Under each of the drone's motors is a chamber, open at the bottom, that houses the speed controller. Design its lid, which must also carry the controller and cool it in the propeller's wash.

Datum: the motor axis, x toward the outer nose, y left seen from above. The pod is 72 mm round, with a nose 34 mm wide out to x = 40 and a 35 mm wide neck inward, inside corners 5.2 mm. At x = −34.5 the neck steps down 1.5 mm from the lid's seat, and the lid should lie flush with it. M3 threads are at (±22.6, ±22.6). The chamber's round wall has a 34.4 mm inside radius.

The controller is 44 by 34 mm, with M3 threads at (±16, ±11), and takes 18 A in hover, 48 A peak. Some water gets in and must run out, in flight and when stored nose down, with the low point about 29 degrees to the right of the nose. 480 a year.

The lid is also the heat sink, so it is metal: 5052-H32 sheet, laser-cut and anodised. It stays flat, so there is nothing to bend. The controller is screwed straight onto it, and its heat goes through 1.5 mm of aluminium into the air below.

The 1.5 mm thickness makes it flush with the neck's step, and it stops 0.3 mm short of that step so that it always drops in. Otherwise it follows the pod's outline and covers the full width of the wall for the sealant.

Eight 3.4 mm holes take the four lid screws and the four for the controller.

Two 2.5 mm drain holes lie 32.5 mm from the motor axis, just inside the chamber wall, at 22 degrees to either side of the nose. In flight the lid is the floor and both drain. In storage the right-hand one is close to the low point. With one on each side the sheet is symmetrical and fits either face up.

CAD program (FreeCAD, mm):

```python
"""Pod cover. Closes the pod and cools the speed controller."""

import math
import FreeCAD as App
import Part
from FreeCAD import Vector

CLEAR = {2: 2.4, 3: 3.4, 4: 4.5, 6: 6.6}
LARGE_R = 5.2
POD_D = 72
COLLAR_WAIST = 35
NOSE_X = 40
NOSE_W = 34
COVER_T = 1.5
COVER_START = -34.5
COVER_SCREW_R = 32
DRAIN_D, DRAIN_R, DRAIN_ANGLE = 2.5, 32.5, 22  # the right-hand one lies near the low point in storage
ESC_SCREW = (16, 11)


def polar(r, angle):
    return r * math.cos(math.radians(angle)), r * math.sin(math.radians(angle))


def corners(x, y):
    return [(x, y), (-x, y), (-x, -y), (x, -y)]


def bolt_circle(d):
    return [polar(d / 2, 45 + 90 * k) for k in range(4)]


def short_arc(centre, radius, start, end):
    """The shorter arc from start to end."""
    middle = centre + ((start - centre) + (end - centre)).normalize() * radius
    return Part.Arc(start, middle, end).toShape()


COVER_SCREWS = bolt_circle(2 * COVER_SCREW_R)


def pod_outline(start):
    """The pod seen from above, cut off at start. Its neck widens further in, beyond the lid's end."""
    pod_r = POD_D / 2
    reach = pod_r + LARGE_R
    neck_y = COLLAR_WAIST / 2 + LARGE_R
    neck_x = -math.sqrt(reach**2 - neck_y**2)
    nose_y = NOSE_W / 2 + LARGE_R
    nose_x = math.sqrt(reach**2 - nose_y**2)
    end_y = neck_y - math.sqrt(LARGE_R**2 - (start - neck_x)**2)
    tip_y = NOSE_W / 2 - 1

    edges = [
        Part.LineSegment(Vector(start, -end_y, 0), Vector(start, end_y, 0)).toShape(),
        Part.LineSegment(Vector(NOSE_X, -tip_y, 0), Vector(NOSE_X, tip_y, 0)).toShape(),
    ]
    for side in (-1, 1):
        # inside corners rounded where the neck and the nose meet the pod
        neck = Vector(neck_x, side * neck_y, 0)
        nose = Vector(nose_x, side * nose_y, 0)
        pod_neck = neck * (pod_r / reach)
        pod_nose = nose * (pod_r / reach)
        nose_start = Vector(nose_x, side * NOSE_W / 2, 0)
        nose_end = Vector(NOSE_X - 1, side * NOSE_W / 2, 0)
        edges += [
            short_arc(neck, LARGE_R, Vector(start, side * end_y, 0), pod_neck),
            Part.Arc(pod_neck, Vector(0, side * pod_r, 0), pod_nose).toShape(),
            short_arc(nose, LARGE_R, pod_nose, nose_start),
            Part.LineSegment(nose_start, nose_end).toShape(),
            short_arc(Vector(NOSE_X - 1, side * tip_y, 0), 1, nose_end, Vector(NOSE_X, side * tip_y, 0)),
        ]
    return Part.Face(Part.Wire(Part.sortEdges(edges)[0]))


cover = pod_outline(start=COVER_START + 0.3).extrude(Vector(0, 0, COVER_T))

holes = [
    Part.makeCylinder(CLEAR[3] / 2, COVER_T + 2, Vector(x, y, -1))
    for x, y in COVER_SCREWS + corners(*ESC_SCREW)
]
for side in (-1, 1):
    x, y = polar(DRAIN_R, side * DRAIN_ANGLE)
    holes.append(Part.makeCylinder(DRAIN_D / 2, COVER_T + 2, Vector(x, y, -1)))

result = cover.cut(holes)
Part.show(result)
```
